Logs and embers in a wood stove lie over this part, and starting air comes up through it. It sits on a flat steel hearth plate with a window 130 wide and 112 deep; two M6 threads lie 78 mm to the left and right of the window's centre. Two log posts, 8 mm thick and 80 mm to either side of centre, end 70.4 mm ahead of it and must not be able to slide back. The hearth plate ends 76 mm behind the centre. It carries 110 N of logs, which lie front to back, at up to 700 °C, and the owner takes it out with a spanner to clear the ash. Annual quantity: 2,000.

Heat decides the material: plain steel would scale away quickly at 700 °C, so this is 5 mm stainless 304 plate, laser-cut and deburred. A cast grate would need a pattern for a part that is flat anyway.

At 180 × 140 it covers the window with a rim to rest on. Its front edge stands 0.4 behind the posts and is wide enough to block both, so fitting the grate locks them.

Seven slots, 100 × 8 at 18 pitch, leave bars 10 wide. If a single log put all 110 N along one bar, the moment over the 112 window would be 1,540 Nmm, or 37 MPa. That is low when cold, but may let a bar sag slowly in the fire.

The screw holes are slots 9 × 6.6, with 1.5 of play outward. From the centre to a screw the plate grows about 1 mm, so it doesn't buckle.

The model, in CadQuery:

```python
"""Grate."""

import cadquery as cq

PLATE = 5
GRATE_W = 180
GRATE_D = 140
GRATE_PITCH = 156
GRATE_HOLE = (9, 6.6)
GRATE_SLOT, GRATE_SLOT_PITCH, GRATE_SLOTS = (100, 8), 18, 7

result = (
    cq.Workplane("XY")
    .box(GRATE_W, GRATE_D, PLATE, centered=(True, True, False))
    .edges("|Z")
    .fillet(8)
    .faces(">Z")
    .workplane()
    .rarray(GRATE_SLOT_PITCH, 1, GRATE_SLOTS, 1)
    .slot2D(*GRATE_SLOT, angle=90)
    .cutThruAll()
    .faces(">Z")
    .workplane()
    .rarray(GRATE_PITCH, 1, 2, 1)
    .slot2D(*GRATE_HOLE)
    .cutThruAll()
)
```
